A spraying drone lands on two straight tubes that lie along the ground, and each tube end needs a foot that cushions the landing and closes the end.

- Tube: 20 mm outside diameter, cut square, with 168 mm free at the end.
- Other fittings further along the tube reach 13.3 mm below its axis and must not touch the ground.
- The loaded aircraft weighs 278 N, and all of it may come down on one foot first.
- Must stay on when dragged over stubble, yet come off by hand for replacement.
- Meets mud, sunlight, crop chemicals and rinse water.

The yearly need is 1,200.

EPDM stands up to sunlight, water and most crop chemicals, and moulded as one thick cap it needs no other fixing. The bore is 19.4 mm, so the rubber stretches 3% over the 20 mm tube and grips it along 50 mm. A chamfered mouth helps it on.

The outside diameter follows from the fittings. At 30 mm the tube's axis stands 15 mm above the ground, which keeps them 1.7 mm clear. That also leaves about 5 mm of rubber under the tube. How far it squashes when one foot takes the full 278 N has to be tested, because the clearance is small.

The closed end is 5 mm thick and bevelled, so that it rides over stubble. The inner end tapers over its last 8 mm, which leaves a step of only 2.5 mm to catch when the foot is dragged backward.

The model, in build123d:

```python
"""Foot. z = 0 at the floor of its socket, which opens upward."""

from build123d import *

FOOT_D = 30
FOOT_BORE = 19.4
FOOT_L = 55
FOOT_END = 5
FOOT_TAPER = 8


def outline(points, plane=Plane.XY, grow=0, radius=0):
    with BuildSketch(plane) as sketch:
        Polygon(*points, align=None)
        if grow:
            offset(amount=grow, kind=Kind.INTERSECTION)
        if radius:
            fillet(sketch.vertices(), radius)
    return sketch.sketch


def about_z(points):
    """A half section given as (radius, z), to revolve about Z."""
    return outline(points, Plane.XZ)


r, bore, top = FOOT_D / 2, FOOT_BORE / 2, FOOT_L - FOOT_END
with BuildPart() as foot:
    revolve(about_z([(0, -FOOT_END), (r - 4, -FOOT_END), (r, -1), (r, top - FOOT_TAPER), (r - 2.5, top), (bore + 1, top), (bore, top - 1.5), (bore, 0), (0, 0)]), Axis.Z)

result = foot.part
```
